- Ties an upright socket at the front of a weight bench to the bench's main pivot, and carries the front of the seat.
- Datum: the main pivot's axis, horizontal and crosswise.
- Front end: welded to the socket's vertical rear face, 398 mm ahead of the datum.
- At the datum: a welded cross bush, 17.2 mm outside, between two cheeks 50 mm apart.
- Seat pin: 12 mm, crosswise, 304 mm ahead of the datum and 27 mm below it. It passes through two link straps that stand 31 mm apart, astride the arm.
- The open rear end is closed by a plastic cap with a 10 mm stem.
- Worst load: 2,670 N downward at the pin.
- One per bench, 20,000 a year.

The pin sits 94 mm from the socket on a 400 mm span. Taken as simply supported, the arm sees 2,670 N x 305 x 94 / 400 = about 191 Nm. A 30 x 30 x 2 mm tube has 1,770 mm³ left at the pin hole, so the stress is near 110 MPa and S235 mild steel is enough. Its width leaves 0.5 mm to each strap.

The tube runs straight from pivot to pin and on to the socket, which slopes it 5 degrees; its front end is mitred to match. The pin hole is 12.5 mm, for easy entry. The bush hole is 17.6 mm, which lets the bush slide in before welding.

Behind the pivot the tube goes on for 19 mm, so the cap's stem just clears the bush. It is sawn and drilled from stock, then welded and powder coated with the socket.

The model, in CadQuery:

```python
"""Socket arm, stood on end: the origin is on the main pivot's axis, the front end points to -z and the underside to +x."""

from math import atan2, cos, degrees, radians, sin
import cadquery as cq

ARM = (30, 30, 2)
SOCKET = (50.8, 50.8, 1.5)
BUSH = (17.2, 2.3)
WELD_PLAY = 0.4
M12_HOLE = 12.5
PIVOT_X = -403
SOCKET_X = -826.5
RAIL_TAIL = 19
SEAT_TILT, LINK_AT = 2, 307
LINK_LEAN = 4
LINK_HOLES = (38, 63, 88, 113)
TO_PIN = cq.Vector(
    -LINK_AT * cos(radians(SEAT_TILT)) + LINK_HOLES[0] * sin(radians(LINK_LEAN)),
    0,
    LINK_AT * sin(radians(SEAT_TILT)) - LINK_HOLES[0] * cos(radians(LINK_LEAN)),
)
ARM_SLOPE = degrees(atan2(-TO_PIN.z, -TO_PIN.x))


def tube(size, start, end):
    """A square-cut tube along z."""
    width, depth, wall = size
    section = cq.Workplane("XY", origin=(0, 0, start))
    outside = section.rect(width, depth).extrude(end - start).edges("|Z").fillet(2 * wall)
    inside = (
        section.rect(width - 2 * wall, depth - 2 * wall)
        .extrude(end - start)
        .edges("|Z")
        .fillet(wall)
    )
    return outside.cut(inside)


length = (PIVOT_X - SOCKET_X - SOCKET[0] / 2) / cos(radians(ARM_SLOPE))

# The mitre at the socket end
slope = radians(ARM_SLOPE)
mitre = cq.Plane(
    origin=(0, 0, -length),
    xDir=(cos(slope), 0, -sin(slope)),
    normal=(sin(slope), 0, cos(slope)),
)
waste = cq.Workplane(mitre).rect(3 * ARM[0], 3 * ARM[1]).extrude(-3 * ARM[0])

# Cross holes for the pivot bush and the link pin
bush_hole = cq.Workplane("XZ").circle((BUSH[0] + WELD_PLAY) / 2).extrude(ARM[1], both=True)
pin_hole = (
    cq.Workplane("XZ")
    .center(0, -TO_PIN.Length)
    .circle(M12_HOLE / 2)
    .extrude(ARM[1], both=True)
)

result = (
    tube(ARM, -length - ARM[0], RAIL_TAIL)
    .cut(waste)
    .cut(bush_hole)
    .cut(pin_hole)
)
```
